A ducted thruster for an underwater vehicle needs its right-handed propeller, 1,500 a year. Datum: the aft face of the rotor's end plate, on the shaft's axis.
- The rotor is 36 mm across and reaches 27.5 mm forward of the datum.
- The plate has M3 threads 9 mm either side of the axis and, a quarter turn on, two 5 mm water holes 10 mm from it. These must stay open.
- The shaft ends 2.3 mm behind the datum. Its retaining ring, 9 mm across and 0.7 mm thick, lies on the plate's aft face.
- Fixed fairings, 40 mm across, end 29.5 mm ahead of the datum and begin again 4.5 mm behind it.
- The duct's throat is 78.2 mm across.
- Thrust 50 N ahead and 40 N astern, torque 0.5 N m, up to 3,800 rpm both ways.
- Sea water with some sand.

It has to push both ways, so the blades are plain helical plates, alike on both faces, instead of foils. Three blades, 76 mm across, leave about 1.1 mm to the duct. The 88 mm pitch is to be confirmed on a pull test.

Each blade covers 62° of its 120°. Seen along the axis they don't overlap, so a two-part mould opens straight, without slides. That suits polycarbonate at this number. The parting line follows the blades and runs back across the gaps between them. The hub is widest along this line and tapers 0.5° from it both ways. Were it widest in one plane, each mould half would catch behind it by about 0.1 mm near the blades' ends. The blades taper from 2.7 mm at the hub to 1.5 mm at the tip, measured along the axis. A third of 50 N, acting 10 mm outside the hub, bends a root of 26 × 2.2 mm with about 8 MPa. Sharp corners in polycarbonate can raise that about threefold, to 24 MPa, so both faces have root fillets of at least 1 mm, which hold the peak to about 12 MPa. The root's two ends stay sharp, but at the hub the fillets make it 3.8 mm thick. There it bears 2.6 MPa, or about 8 MPa with the corner's threefold rise.

The hub is a cup over the rotor, about 40 mm across, in line with the fairings. Its 2 mm floor takes the two M3 screws and repeats the water holes. A 10 mm hole in the middle clears the shaft's end and its ring.

CAD program (build123d, mm):

```python
"""Right propeller. z runs aft along the shaft's axis; the brief's datum lies at z = 6.5."""

from math import cos, radians, sin
from build123d import *

CLEAR = {2: 2.4, 2.5: 2.9, 3: 3.4, 4: 4.5, 5: 5.5, 6: 6.4, 10: 10.2, 12: 12.2}
PROP_D, PROP_PITCH, BLADES, BLADE_SPAN, BLADE_Z = 76, 88, 3, 66, -4.5
PROP_HUB = [(18.4, -22), (21, -22), (21, 8.5), (5, 8.5), (5, 6.5), (18.05, 6.5)]  # the cup; HUB_RIDGE gives its outside
HUB_RIDGE = [(4, -30), (19.88, -30), (20.15, 0), (19.88, 30), (4, 30)]  # widest at the parting line, with 0.5 degrees of draft both ways
# The root's 1.5 radius is at least 1 square to the blade; its foot is sunk just under the hub's surface
BLADE_SECTION = [(19, -3.4), (20.05, -3.4), (20.05, -1.36, 1.5), (39, -0.7), (39, 0.7), (20.05, 1.36, 1.5), (20.05, 3.4), (19, 3.4)]
PROP_SCREW_R = 9
FLUSH_R, FLUSH_D = 10, 5


def polar(radius, angle):
    return radius * cos(radians(angle)), radius * sin(radians(angle))


def ring(radius, count, start=0, centre=(0, 0)):
    spots = [polar(radius, start + 360 * k / count) for k in range(count)]
    return [(centre[0] + u, centre[1] + v) for u, v in spots]


def outline(points, plane=Plane.XY):
    """A closed sketch through (u, v) or (u, v, corner radius)."""
    if sum(a[0] * b[1] - b[0] * a[1] for a, b in zip(points, points[1:] + points[:1])) < 0:
        points = points[::-1]
    with BuildSketch(plane) as sketch:
        Polygon(*[p[:2] for p in points], align=None)
        for u, v, radius in [p for p in points if len(p) == 3 and p[2]]:
            fillet(sketch.vertices().sort_by_distance((u, v, 0))[0], radius)
    return sketch.sketch


def turned(profile, mode=Mode.ADD):
    revolve(outline(profile, Plane.XZ), Axis.Z, mode=mode)


def facing(point, way):
    return Plane(origin=point, z_dir=way).location


def rod(points, way, d, length, mode=Mode.ADD):
    with Locations(*[facing(p, way) for p in points]):
        Cylinder(d / 2, length, align=(Align.CENTER, Align.CENTER, Align.MIN), mode=mode)


def drilled(points, way, d, depth):
    rod(points, way, d, depth, Mode.SUBTRACT)


def through(spots, d):
    drilled([(u, v, -100) for u, v in spots], UP, d, 200)


UP = (0, 0, 1)


def helicoid(section, hand, span=BLADE_SPAN):
    """A radial section carried round and along the axis at the propeller's pitch."""
    angles = [span * (k / 6 - 0.5) for k in range(7)]
    with BuildPart() as sweep_:
        loft([Pos(0, 0, BLADE_Z + hand * PROP_PITCH * a / 360) * Rot(0, 0, a) * outline(section, Plane.XZ) for a in angles])
    return sweep_.part


def blade_plan():
    with BuildSketch() as plan:
        Polygon((0, 0), polar(60, -BLADE_SPAN / 2 + 2), polar(60, BLADE_SPAN / 2 - 2), align=None)
        Circle(PROP_D / 2, mode=Mode.INTERSECT)
        fillet([v for v in plan.vertices() if abs(v.Y) > 10], 4)
    return plan.sketch


hand = 1

with BuildPart() as blade:
    add(helicoid(BLADE_SECTION, hand))
    extrude(blade_plan(), 30, both=True, mode=Mode.INTERSECT)
# The parting line climbs with each blade, and runs back down to the next
gap = 360 / BLADES - BLADE_SPAN
climb = helicoid(HUB_RIDGE, hand)
return_ = helicoid(HUB_RIDGE, -hand * BLADE_SPAN / gap, gap)

with BuildPart() as prop:
    with PolarLocations(0, BLADES, 60):
        add(climb)
    with PolarLocations(0, BLADES):
        add(return_)
    turned(PROP_HUB, Mode.INTERSECT)
    with PolarLocations(0, BLADES, 60):
        add(blade.part)
    through(ring(PROP_SCREW_R, 2), CLEAR[3])
    through(ring(FLUSH_R, 2, 90), FLUSH_D)

result = prop.part
```
